The last part of a robot arm, between its final reducer and whichever torch the user bolts on. Six a year. Datum: reducer face and roll axis.

- Reducer side: a 12 mm spigot, 4 mm high; six M4 threads, 10 mm deep, on a 22 mm circle; a 4 mm pin standing 5 mm out, 19 mm from the axis. The output face is 50 mm across; round it, 2 mm back, stands the housing, 60 mm across, whose zero dot lies a quarter turn clockwise from the pin, seen from the tool.
- Tool side: ISO 9409-1-50-4-M6, that is four M6 on 50 mm, a 31.5 mm centring recess and a 6 mm pin hole 25 mm from the axis, opposite the reducer's pin. A tool's spigot may enter 6 mm.
- Load: 8 kg, and 43 N m of peak torque about the axis.
- Tools are changed often, in a workshop with spatter.
- Its turned position must be readable against the reducer's housing.

Frequent tool changes wear threads and the centring edge, so I choose C45 rather than aluminium. At 63 mm across and 18 thick it weighs under 0.4 kg.

It is a turned part: outside, 12 mm bore and 31.5 recess share one axis. The recess is 10.5 deep. The M4 heads take 4 of that, so a tool's spigot still has 6.5. The web below is 7.5 thick, which gives an M4x16 screw 8.5 mm of thread in the reducer.

Torque may come as a jolt if the torch strikes something. Should friction fail, the pin takes 43 / 0.019 = 2.3 kN; on 4 x 5 mm that is 113 MPa, which C45 bears.

The M6 threads and the tool's pin hole go right through, so dirt can be pushed out once the flange is off the reducer. On the arm, the output face half covers them and the open half leads to the seam round it, so there dirt must be sucked out from the tool side, never pushed through. Blackening keeps fits true where paint would not, and a drilled dot on the rim shows the zero.

The part in FreeCAD (millimetres):

```python
"""Tool flange."""

import math
import FreeCAD as App
import Part
from FreeCAD import Vector

CLEAR = {3: 3.4, 4: 4.5, 5: 5.5, 6: 6.6, 8: 9, 10: 11, 12: 13.5, 16: 17.5}  # ISO 273 medium


def ring(count, pcd, start=0):
    """Points evenly spaced on a pitch circle."""
    turns = [math.radians(start + 360 * k / count) for k in range(count)]
    return [(pcd / 2 * math.cos(a), pcd / 2 * math.sin(a)) for a in turns]


J6_OUT_SCREWS = ring(6, 22, 30)
WRIST_DOWEL = (4, 5)
J6_DOWELS = [(-19, 0)]
DOT = (2.8, 2)
DOWEL = 6
FLANGE_T = 18
FLANGE_WEB = 7.5
TOOL_SCREWS = ring(4, 50, 45)
TOOL_DOWEL = [(25, 0)]
FLANGE_PROFILE = [(6, 0), (31, 0), (31.5, 0.5), (31.5, FLANGE_T - 0.5), (31, FLANGE_T), (16.25, FLANGE_T), (15.75, FLANGE_T - 0.5), (15.75, FLANGE_WEB), (6, FLANGE_WEB)]  # ISO 9409-1-50-4-M6


def rods(d, z0, z1, at):
    return [Part.makeCylinder(d / 2, z1 - z0, Vector(x, y, z0)) for x, y in at]


def zero_dot(r, z, angle):
    a = math.radians(angle)
    out = Vector(math.cos(a), math.sin(a), 0)
    return Part.makeCylinder(DOT[0] / 2, DOT[1] + 2, out * (r - DOT[1]) + Vector(0, 0, z), out)


def turned(profile):
    """Revolves (radius, z) points about z."""
    points = [Vector(r, 0, z) for r, z in profile]
    face = Part.Face(Part.makePolygon(points + points[:1]))
    return face.revolve(Vector(0, 0, 0), Vector(0, 0, 1), 360)


part = turned(FLANGE_PROFILE)
holes = rods(CLEAR[4], 0, FLANGE_WEB, J6_OUT_SCREWS)
holes += rods(WRIST_DOWEL[0] + 0.02, 0, WRIST_DOWEL[1] + 1.5, J6_DOWELS)
holes += rods(6, 0, FLANGE_T, TOOL_SCREWS)
holes += rods(DOWEL + 0.02, 0, FLANGE_T, TOOL_DOWEL)  # 6 H7
holes.append(zero_dot(FLANGE_PROFILE[2][0], 4, 90))

result = part.cut(holes).removeSplitter()
Part.show(result)
```
